This part holds a drone's landing leg under its frame. Datum: where the leg's axis meets the flat underside of the frame's plate.

The leg is a carbon tube, 30 mm outside and 27 inside, leaning 20 degrees outboard going down. It must come out for replacement and must not be drilled here. From above, four M4 screws come through the plate, 13 mm inboard and outboard of the datum and 25 mm fore and aft, and reach 8 mm below it. A plastic cover stands 22 mm inboard.

A hard landing pushes up with 300 N at the skid, 170 mm outboard and 467 mm below. If one skid end touches first, it is 150 N, 200 mm fore or aft of the leg. Outdoor use, and 200 a year.

The landing moment sizes the foot. It reaches 23 mm outboard and is 62 mm wide. Tipping about its outboard edge, 300 N x 147 mm = 44 N m pulls on the inboard screws 36 mm away: 1.2 kN, or 600 N each, which M4 threads in 6061-T6 hold over 8 mm. Inboard the foot stops at 20 mm, clear of the cover.

It is milled from solid, with the plate face cut at 20 degrees to a barrel 37 mm across. The tube enters 51 mm deep, to a shoulder. The bore is 30.15 mm, so a tube slightly over size still goes in.

A 1.5 mm slit along the inboard side and two M4 pinch screws, 15 mm apart, close the barrel on the tube. That grips carbon without a hole at its most loaded place, and lets a broken leg be changed. A 24 mm hole runs on above the shoulder.

The model, in CadQuery:

```python
"""Leg bracket. Along the leg's axis, from where that meets the lower plate; +x is outboard."""

import math

import cadquery as cq

TUBE_D = 30  # arms and legs: standard 30 mm drone tube
TUBE_SEAT = TUBE_D + 0.15  # closed seats pass a tube that is 0.1 over size
LEG_SPLAY = 20
BRACKET_D, BRACKET_L, BRACKET_WEDGE, BRACKET_STOP = 37, 60, 15, 9
BRACKET_W, BRACKET_TRIM = 62, 20
BRACKET_SCREWS = [(x, y) for x in (13, -13) for y in (25, -25)]
LUG_X, LUG_W, PINCH_X, PINCH_Z = -26, 20, -20.5, (-38, -53)
SLIT_W, SLIT_SAW = 1.5, (-37, -42, 50)  # the saw's last place and its diameter
CLEAR = {2: 2.4, 2.5: 2.9, 3: 3.4, 4: 4.5, 5: 5.5}

splay = math.radians(LEG_SPLAY)
plate = cq.Plane(
    origin=(0, 0, 0),
    xDir=(math.cos(splay), 0, -math.sin(splay)),
    normal=(math.sin(splay), 0, math.cos(splay)),
)

wedge = (
    cq.Workplane("XY", origin=(LUG_X, 0, -BRACKET_WEDGE))
    .box(22 - LUG_X, BRACKET_W, BRACKET_WEDGE + 12, centered=(False, True, False))
    .edges("|Z")
    .fillet(4)
)

barrel_l = BRACKET_L - BRACKET_WEDGE
lug = cq.Workplane("XY", origin=(LUG_X, 0, -BRACKET_L)).box(
    -LUG_X, LUG_W, barrel_l, centered=(False, True, False)
)
barrel = (
    cq.Workplane("XY", origin=(0, 0, -BRACKET_L))
    .circle(BRACKET_D / 2)
    .extrude(barrel_l)
    .union(lug)
    .edges("|Z")
    .filter(lambda e: LUG_X + 1 < e.Center().x < -10)
    .fillet(5.5)
)

# the room under the plate, inboard end trimmed
under_plate = cq.Workplane(plate).moveTo(50 - BRACKET_TRIM, 0).rect(100, 100).extrude(-100)
bracket = wedge.union(barrel).intersect(under_plate)

# tube seat with its lead-in, and the smaller bore past the stop
seat_r = TUBE_SEAT / 2
bore = (
    cq.Workplane("XZ")
    .polyline(
        [
            (0, -BRACKET_L),
            (seat_r + 0.6, -BRACKET_L),
            (seat_r, -BRACKET_L + 0.6),
            (seat_r, -BRACKET_STOP),
            (12, -BRACKET_STOP),
            (12, 12),
            (0, 12),
        ]
    )
    .close()
    .revolve(360, (0, 0), (0, 1))
)
slit = (
    cq.Workplane("XZ")
    .center(SLIT_SAW[0], SLIT_SAW[1] - 30)
    .slot2D(60 + SLIT_SAW[2], SLIT_SAW[2], 90)
    .extrude(SLIT_W / 2, both=True)
)
bracket = bracket.cut(bore).cut(slit)

# pinch screws: tapped aft, clearance and head seat fore
pinch = [(PINCH_X, z) for z in PINCH_Z]
tapped = cq.Workplane("XZ").pushPoints(pinch).circle(4 / 2).extrude(-LUG_W)
clearance = cq.Workplane("XZ").pushPoints(pinch).circle(CLEAR[4] / 2).extrude(LUG_W)
heads = cq.Workplane("XZ", origin=(0, -7, 0)).pushPoints(pinch).circle(7.5 / 2).extrude(LUG_W)
bracket = bracket.cut(tapped).cut(clearance).cut(heads)

screws = cq.Workplane(plate).pushPoints(BRACKET_SCREWS).circle(4 / 2).extrude(-24)
result = bracket.cut(screws)
```
